The housing of a laser head is closed at one end by this wall, which also carries half of a 7.6 kg sheet cover. Datum is the inside of the cover's front skirt, and heights count from the bed. The cover is 447 mm wide and 153.5 mm high inside. Two beams, each under 5 mm wide, pass through at right angles, 73.5 and 285 mm from the datum and 35 mm up; allow for alignment. In the bed are three 4.5 mm holes at 23.5, 223.5 and 423.5 mm, 4 mm in from the cover's end, and the cover's roof has two holes in the same plane at 128.5 and 368.5 mm. Optics inside leave 15 mm of thickness. The annual quantity is 60.

The wall is fastened along its lower and upper edges, so it must be thick enough to thread from the edge. At 8 mm, an M4 hole has 2 mm of metal on each side, and its middle falls on the line of holes 4 mm in from the cover's end. A bent sheet wall would be lighter but would need flanges and inserts. The load, about 40 N, asks for nothing more.

It is laser-cut from 6061 plate to 446 x 153.5 mm. That leaves 0.5 mm beside each skirt and lets the roof rest on the upper edge. The two upper corners have a 2 mm radius to stay clear of the cover's bends.

Three M4 threads go 12 mm deep into the lower edge and two go 8 mm into the upper one. The beams pass through 14 mm holes, which leaves over 4 mm around each for alignment. The edges are broken and the plate is anodised black, as it faces stray light.

The model, in build123d:

```python
"""Beam end wall. x = 0 lies 248.5 mm from the datum, the inside of the cover's front skirt; y counts up from the bed."""

from collections import namedtuple
from build123d import *

Y = Vector(0, 1, 0)
Z = Vector(0, 0, 1)
UP = (Align.CENTER, Align.CENTER, Align.MIN)
PITCH = {3: 0.5, 4: 0.7, 5: 0.8, 6: 1, 8: 1.25, 12: 1.75, 16: 2}  # ISO metric coarse
CORE_D = 6.8
DECK_Z = 2240
HOUSING_FRONT = -250
HOUSING_TOP = 2395 - DECK_Z
SHEET = 1.5
HOUSING_REAR, WALL_T, COVER_PLAY = 200, 8, 0.5
DECK_FRONT = HOUSING_FRONT + SHEET
DECK_REAR = HOUSING_REAR - SHEET
WALL_SCREW_YS = (-225, -25, 175)
LID_SCREW_YS = (-120, 120)
BEAM_H, BEAM_OFFSET, LASER_Y = 35, 36.5, -175
BEAM_HOLE = 14
Drilling = namedtuple("Drilling", "at along d depth tap thread pitch sink", defaults=(0, 0, 0, 0))


def plain(at, along, d, depth, sink=0):
    return Drilling(Vector(at), along, d, depth, sink=sink)


def tapped(at, along, size, thread, through=False, pitch=None):
    """A blind thread is drilled three pitches deeper."""
    pitch = pitch or PITCH[size]
    return Drilling(Vector(at), along, round(size - pitch, 1 if size <= 13 else 2), thread + (0 if through else 3 * pitch), size, thread, pitch)


def at(origin, z=Z, x=None):
    return Location(Plane(origin=origin, x_dir=x, z_dir=z))


def drill(holes):
    for hole in holes:
        with Locations(at(hole.at, hole.along)):
            Cylinder(hole.d / 2, hole.depth, align=UP, mode=Mode.SUBTRACT)
            if hole.tap:
                Cylinder(hole.tap / 2, hole.thread, align=UP, mode=Mode.SUBTRACT)
            if hole.sink:
                Cone(hole.sink / 2, hole.d / 2, (hole.sink - hole.d) / 2, align=UP, mode=Mode.SUBTRACT)


def rounded(corners):
    face = Face(Wire.make_polygon([c[:2] for c in corners]))
    for x, y, radius in (c for c in corners if len(c) == 3 and c[2]):
        face = face.fillet_2d(radius, [face.vertices().sort_by_distance((x, y, 0))[0]])
    return face if face.normal_at().Z > 0 else -face


def shape(corners, voids=(), cores=()):
    with BuildSketch() as sketch:
        add(rounded(corners))
        for void in voids:
            add(rounded(void), mode=Mode.SUBTRACT)
        for core in cores:
            with Locations(core):
                Circle(CORE_D / 2, mode=Mode.SUBTRACT)
    return sketch.sketch


WALL_H = HOUSING_TOP - SHEET
WALL_FRONT, WALL_REAR = DECK_FRONT + COVER_PLAY, DECK_REAR - COVER_PLAY
WALL_OUTLINE = [(WALL_FRONT, 0), (WALL_REAR, 0), (WALL_REAR, WALL_H, 2), (WALL_FRONT, WALL_H, 2)]
WALL_THREADS = [*(tapped((y, 0, WALL_T / 2), Y, 4, 12) for y in WALL_SCREW_YS), *(tapped((y, WALL_H, WALL_T / 2), -Y, 4, 8) for y in LID_SCREW_YS)]
BEAM_WALL_HOLES = [plain((y, BEAM_H), Z, BEAM_HOLE, WALL_T) for y in (LASER_Y, BEAM_OFFSET)]
corners = WALL_OUTLINE
thickness = WALL_T
holes = WALL_THREADS + BEAM_WALL_HOLES

with BuildPart() as flat:
    extrude(shape(corners), amount=thickness)
    drill(holes)

result = flat.part
```
